- In a covered linear stage, two screened cables leave the moving carriage beneath the edge of a fixed cover. This part guides them and is their last grip before the plugs, which travel with the carriage.
- Cables: 3 mm thick at X 6 and 3.9 mm at X −6; inner bend radius at least 7 mm.
- Datum: X along the travel from the part's middle, Y from the stage's centre line, Z up from the stage's mounting face.
- Carriage: floor at Z 45 with an M3 thread at Y 40.5. From Y 45.5 to 71.5 a channel 16 mm wide, floor at Z 35, runs out through its wing.
- Cover, sliding past along X: edge from Y 56.5 to 62.5, down to Z 43; roof above Z 55.
- A saddle is screwed down on the wing's top, at Z 55.
- Quantity: 60 a year.

Gripping the cables and keeping them off the passing cover can be one job, because the cover's edge leaves 8 mm above the channel's floor. The duct is milled from acetal, which insulates and is kind to the cables' screens.

A web 8 mm wide parts the two cables. On each side of it a wall with a 7 mm radius bends its cable down and presses it against the channel's floor. The two walls end at different heights, Z 37.6 and Z 38.5, so each gap is 0.4 mm less than its own cable's thickness: 2.6 and 3.5 mm. Gaps of the full 3 and 3.9 mm would squeeze neither cable, and a pull at the plug could run on past the duct. If the cables push the duct up, it meets the saddle after 0.2 mm, and half the squeeze is left. I add no separate clamp; the grip is to be tested.

The walls are hollowed from above, from Y 55.5 to 63.5 and down to Z 42. The cover's edge runs there with 1 mm clear on both sides and below.

Outside the cover the web rises to Z 54.8. That is 0.2 mm under the saddle, which therefore seats on the wing and not on plastic. One M3 screw holds a 3 mm tongue on the carriage's floor.

The model, in CadQuery:

```python
"""Cross lead duct."""

import cadquery as cq

LEDGE_Z = 29
BLOCK_H = 13
SADDLE_TOP = 70
RISER_Y = 67.5
BODY_W, BODY_Z, BODY_TOP = 111, LEDGE_Z + BLOCK_H, 54
RISER_T = 8
RISER_TOP = 55
WELL_Z = 45
CHANNEL_W = 16
CHANNEL_Y = 45.5
CHANNEL_Z = 35
LEAD_D = {1: 3, -1: 3.9}  # over their screens: the motor lead on the duct's +X side, the feedback lead on its -X side
DUCT_PLAY, DUCT_WEB, DUCT_R = 0.2, 8, 1.6
DUCT_W, DUCT_FRONT = CHANNEL_W - 2 * DUCT_PLAY, CHANNEL_Y + DUCT_R
DUCT_BEND = 7  # the leads' inner radius
DUCT_SQUEEZE = 0.4  # each lead is pressed flatter by this much
DUCT_SCREW_Y, DUCT_TONGUE_T = 40.5, 3
CLEAR = {2.5: 2.7, 3: 3.4, 4: 4.5, 5: 5.5, 6: 6.6}

near, far = BODY_W / 2, RISER_Y - RISER_T / 2
tip, tongue_top, sole = DUCT_SCREW_Y - 3.5, WELL_Z + DUCT_TONGUE_T, CHANNEL_Z + DUCT_PLAY
top, dip_y = RISER_TOP - DUCT_PLAY, 58.7

# The web with its tongue, rounded where they meet
part = (
    cq.Workplane("YZ")
    .polyline([
        (tip, tongue_top), (tip, WELL_Z), (DUCT_FRONT, WELL_Z), (DUCT_FRONT, sole),
        (far + RISER_T, sole), (far + RISER_T, top), (far, top),
        (far, BODY_TOP), (DUCT_FRONT, BODY_TOP), (DUCT_FRONT, tongue_top),
    ])
    .close()
    .extrude(DUCT_WEB / 2, both=True)
    .edges(cq.selectors.BoxSelector(
        (-1, DUCT_FRONT - 0.1, WELL_Z - 0.1), (1, DUCT_FRONT + 0.1, tongue_top + 0.1)))
    .fillet(DUCT_R)
)

# The round-bottomed walls that the leads bend around
for side, d in LEAD_D.items():
    z = CHANNEL_Z + d - DUCT_SQUEEZE + DUCT_BEND  # the wall's underside grips the lead against the channel's floor
    wall = (
        cq.Workplane("YZ")
        .moveTo(dip_y - DUCT_BEND, BODY_TOP)
        .lineTo(dip_y - DUCT_BEND, z)
        .threePointArc((dip_y, z - DUCT_BEND), (dip_y + DUCT_BEND, z))
        .lineTo(dip_y + DUCT_BEND, BODY_TOP)
        .close()
        .extrude(side * DUCT_W / 2)
    )
    part = part.union(wall)

# The pocket across the duct
pocket = (
    cq.Workplane("YZ")
    .center((near + far) / 2, (BODY_Z + SADDLE_TOP) / 2)
    .rect(far - near, SADDLE_TOP - BODY_Z)
    .extrude(DUCT_W / 2, both=True)
    .edges("|X")
    .fillet(DUCT_R)
)
part = part.cut(pocket)

# The screw hole in the tongue
screw_hole = (
    cq.Workplane("XY", origin=(0, DUCT_SCREW_Y, tongue_top))
    .circle(CLEAR[3] / 2)
    .extrude(-DUCT_TONGUE_T)
)
result = part.cut(screw_hole)
```
